Every support pole ships with its own tool for the jack nut, because customers won't own one that size. Design that tool.

The nut is a thin hexagon, 46 mm across flats and 12 mm high, about 1,335 mm above the floor on an upright pole. Tubes run above and below it, so the tool must go on from the side. A washer, 50 mm across, lies directly under the nut.

About 10 N m sets the right clamping force, and an ordinary hand should reach that with 100 N. From about 22 N m the pole's ceiling brace starts to bend, so even a 200 N heave shouldn't get there. The tool is used at fitting and for weekly checks, and may be kept in a damp bathroom. It has to be safe to hold, without sharp corners. We need 20,000 a year, one in each box.

Length is the safety device here. The handle ends 140 mm from the nut's axis, so a hand sits about 100 mm out. Then 100 N gives 10 N m and 200 N gives 20 N m, still short of bending the brace. A 200 N heave centred more than 110 mm out would pass 22 N m, and the short handle leaves little room for that.

An open jaw goes on from the side. Its opening is 46.4 mm, the standard one for a 46 mm nut. The bottom of the jaw is a V that fits the hexagon's corner, so the nut seats at a definite depth. The arms widen from the tips towards the handle, where the bending is greatest.

A flat outline suits blanking: 4 mm S355 sheet, pierced and blanked in one compound die, which 20,000 a year justifies. At 4 mm it sits easily on the 12 mm nut. The 26 mm handle has a rounded end and an 8 mm hole. Tumbling takes off the burrs, and zinc plating resists damp.

The model, in CadQuery:

```python
"""Wrench."""

import math
import cadquery as cq

WRENCH_REACH, WRENCH_W, WRENCH_T = 140, 26, 4  # from the nut's axis
WRENCH_HEAD, WRENCH_NECK, WRENCH_EYE = 42, 52, 8
WRENCH_R, WRENCH_BLEND = 3, 25
JAW_GAP, JAW_L, JAW_TIP = 46.4, 20, 9  # ISO 691 opening for 46 across flats
JAW_CORNER = JAW_GAP / 2 * math.tan(math.radians(30))
WRENCH_SIDE = [(JAW_CORNER, JAW_GAP / 2, WRENCH_R), (-JAW_L, JAW_GAP / 2, WRENCH_R), (-JAW_L, JAW_GAP / 2 + JAW_TIP, WRENCH_R),
               (JAW_L, WRENCH_HEAD, WRENCH_BLEND), (WRENCH_NECK, WRENCH_W / 2, WRENCH_BLEND), (WRENCH_REACH, WRENCH_W / 2, WRENCH_W / 2 - 1)]
WRENCH_OUTLINE = [(2 * JAW_CORNER, 0, WRENCH_R), *[(x, -y, r) for x, y, r in WRENCH_SIDE], *WRENCH_SIDE[::-1]]  # x, y, corner radius
WRENCH_EYE_AT = WRENCH_REACH - WRENCH_W / 2

wrench = (
    cq.Workplane("XY")
    .polyline([(x, y) for x, y, _ in WRENCH_OUTLINE]).close()
    .moveTo(WRENCH_EYE_AT, 0).circle(WRENCH_EYE / 2)
    .extrude(WRENCH_T)
)
for x, y, r in WRENCH_OUTLINE:
    wrench = wrench.edges("|Z").edges(cq.selectors.NearestToPointSelector((x, y, WRENCH_T / 2))).fillet(r)

result = wrench
```
